A spray-painting arm hangs from a welded steel portal on six posts. This part joins one post to the booth's concrete floor.

- The post is a square steel tube, 100 × 100 × 4 mm with 8 mm outer corners. It stands on the middle of the part and is welded to it all round.
- The floor takes M12 anchors. Their nuts are tightened with the post in place, by a socket 28 mm across.
- Worst loads, with the arm stretched out and hitting its stop: 8 kN down or 7 kN up.
- Solvent mist and wet cleaning; the portal is painted after welding.
- Racks are wheeled past, so the part may reach no more than 70 mm beyond the post's faces.
- 900 a year.

The upward pull decides this part, because it bends the plate between anchors and post. I use S235 plate, which welds to the post without preparation, and laser-cut outline and holes in one pass.

The plate is 200 mm square, 50 mm beyond the post on each side. Four 14 mm holes for M12 anchors stand on a 150 mm square, out on the diagonals. There they are 39 mm from the tube's rounded corner, so a 28 mm socket fits easily, and 25 mm from the edges.

With 7 kN shared by four anchors, each pulls 1,750 N at 39 mm, or 68 Nm. Over a strip about 78 mm wide and 12 mm thick that gives roughly 36 MPa, so 12 mm is ample and stays flat when welded.

The outer corners are rounded to 15 mm for passing feet and wheels. There is a 40 mm hole in the middle, inside the post. The cut edges are broken by 0.25 mm so that paint holds on them.

The model, in CadQuery:

```python
"""Foot."""

import cadquery as cq

FOOT, FOOT_THICK, ANCHOR_PITCH = 200, 12, 150
EDGE_BREAK = 0.25  # cut metal that is too large to tumble is dressed by hand before painting


def dressed(part):
    """Breaks the cut edges at both ends."""
    return part.faces("<Z or >Z").edges().chamfer(EDGE_BREAK)


def make_foot():
    part = (
        cq.Workplane("XY")
        .rect(FOOT, FOOT)
        .extrude(FOOT_THICK)
        .edges("|Z")
        .fillet(15)
        .faces(">Z")
        .workplane(origin=(0, 0, FOOT_THICK))
        .hole(2 * 20)
        .rarray(ANCHOR_PITCH, ANCHOR_PITCH, 2, 2)
        .hole(2 * 7)
    )
    return dressed(part)


result = make_foot()
```
